High in a forklift's fixed mast, a cross-member holds the standing ends of the two main lifting chains. Sizes are from the truck's centre line and from the rear faces of the two mast posts, which it joins.

- The posts' faces lie 435 to 475 mm left and right of centre.
- Chain lines: 165 mm left and right, 27 mm behind the posts' faces. Each pulls up with 33.3 kN.
- Each chain ends in an M20 anchor, whose shank can clamp up to 127 mm of height between nuts.
- A bundle of hoses and cables runs upright through the middle, within 45 mm either side of centre and from 1 to 19 mm behind the posts' faces.
- A moving stage passes 5 mm in front of those faces, so nothing may stand forward of them.
- 150 a year.

Between the chains the bending moment is constant: 33.3 kN × 290 mm = 9.7 kN m, taken from the middle of each post. That calls for height, and the anchors' shanks allow 127 mm. I use 120 mm, with 70 mm of depth.

The weak sections are at the 22 mm anchor holes and at the notch for the hoses. The notch is 22 mm deep, so both leave 48 mm of steel, and both see 9.7 kN m / (48 × 120² / 6) = 84 MPa. S355 carries that with a good margin.

The notch is 124 mm wide at its floor and opens at 45° to the front, with 15 mm radii in its corners, so that no sharp corner starts a crack. Its floor lies only 3 mm behind the hoses, which could chafe on square edges, so its upper and lower rims have a 3 mm radius, along the floor and the flanks. The front face is flush with the posts' faces, clear of the moving stage.

The outline is flame-cut from 120 mm plate, the two holes are drilled, and the notch's rims are ground round. The tie is then welded to the posts.

The model, in CadQuery:

```python
"""Anchor tie. Holds the main chains; the lines up the mast pass through its notch."""

import cadquery as cq

RAIL_FLANGE = 48
STAGE_X = [475 - (RAIL_FLANGE + 4) * k for k in range(5)]  # outer faces of the four stages and of the carriage
OUTER_X = STAGE_X[0]
POST_Y = 1110
TIE_H = 120
ANCHOR_TIE_T = 70
CHAIN_A = (57, 18, 58, 70, 35)
CHAIN_A_X = 165
SHEAVE_A = (1140, 3340)
SHEAVE_A_Y = SHEAVE_A[0]
RISER_NOTCH = (62, 22)
RIM_R = 3
CLEAR = {3: 3.4, 4: 4.5, 5: 5.5, 6: 6.6, 8: 9, 10: 11, 12: 13.5, 14: 15.5, 16: 17.5, 20: 22}
SIDES = (-1, 1)


def symmetric(*half):
    """The corners of a right half, followed by those of the left."""
    return [*half, *[(-u, v) for u, v in half[::-1]]]


def both_sides(points):
    return [(side * u, v) for side in SIDES for u, v in points]


half, depth = RISER_NOTCH
result = (
    cq.Workplane("XY")
    .polyline(symmetric((OUTER_X, -ANCHOR_TIE_T), (OUTER_X, 0), (half + depth, 0), (half, -depth)))
    .close()
    .extrude(TIE_H)
    .edges("|Z")
    .filter(lambda edge: abs(edge.Center().y + depth) < 1)
    .fillet(15)
    .pushPoints(both_sides([(CHAIN_A_X, SHEAVE_A_Y - CHAIN_A[0] - POST_Y)]))
    .circle(CLEAR[20] / 2)
    .cutThruAll()
    .edges("<Z or >Z")
    .filter(lambda edge: abs(edge.Center().x) < half + depth and edge.Center().y > -ANCHOR_TIE_T / 2)
    .fillet(RIM_R)  # the notch's rims, so that the hoses don't chafe
)
```
